The headrest of a stair climber hangs on a folded steel channel that slides up and down in front of a fixed post. Two M6 bolts cross the channel. Each needs a piece round it that keeps the channel's sides apart and lets it glide on the post.

- The channel's sides are 2 mm steel, 46 mm apart inside.
- The bolt's axis is 10 mm in front of the post's face and 22 mm behind the channel's web.
- The post is a painted 30 mm square tube, which must not be scratched.
- The headrest is moved by hand over 200 mm, now and then, without grease.
- The passenger's head may press one piece against the post with 300 N.
- 300 a year, two in each machine.

It must slide dry on paint and also resist the bolt's squeeze. Acetal does both: it is slippery, stiff and kind to the paint. At 300 a year a plain sleeve turned from bar needs no mould.

The length is 46 mm, exactly the gap, so the bolt can be tightened without drawing the channel's sides in.

The outside diameter is 19 mm. With the axis 10 mm from the post this leaves 0.5 mm of play, so the headrest moves freely and the sleeve only touches when the head presses it back. It stays well clear of the channel's web.

The bore is 6.2 mm, a close fit on the M6 bolt, so the play at the post stays small. That leaves a 6.4 mm wall, ample for 300 N. The outer edges are broken 0.5 mm so that the sleeve slips in between the channel's sides. They don't touch the post: the sleeve's ends stand 8 mm past it on each side.

The part in build123d (millimetres):

```python
"""Slide spacer."""

import math
from build123d import *

LEAD_IN = 0.5
SLIDE_W = 50
SLIDE_T = 2
SLIDE_ROLLER = 19


def outline(*corners):
    """A face through corners (x, y), or (x, y, radius) where they are rounded."""
    points, marks = [Vector(c[0], c[1]) for c in corners], []
    for k, corner in enumerate(corners):
        here = points[k]
        if len(corner) < 3:
            marks.append((here,))
            continue
        back, on = (points[k - 1] - here).normalized(), (points[(k + 1) % len(points)] - here).normalized()
        half, radius = math.acos(back.dot(on)) / 2, corner[2]
        reach = radius / math.tan(half)
        marks.append((here + back * reach, here + (back + on).normalized() * (radius / math.sin(half) - radius), here + on * reach))
    edges = []
    for mark, following in zip(marks, marks[1:] + marks[:1]):
        if len(mark) == 3:
            edges.append(Edge.make_three_point_arc(*mark))
        if (following[0] - mark[-1]).length > 1e-6:
            edges.append(Edge.make_line(mark[-1], following[0]))
    return Face(Wire(edges))


def ring(bore, outside, low, high, edge=LEAD_IN):
    """The half section of a ring or pin whose outer edges are broken."""
    r = outside / 2
    return [(bore / 2, low), (r - edge, low), (r, low + edge), (r, high - edge), (r - edge, high), (bore / 2, high)]


def slide_roller_profile():
    return ring(6.2, SLIDE_ROLLER, 0, SLIDE_W - 2 * SLIDE_T)


profile = slide_roller_profile()

with BuildPart() as body:
    with BuildSketch(Plane.XZ):
        add(outline(*profile))
    revolve(axis=Axis.Z)

result = body.part
```
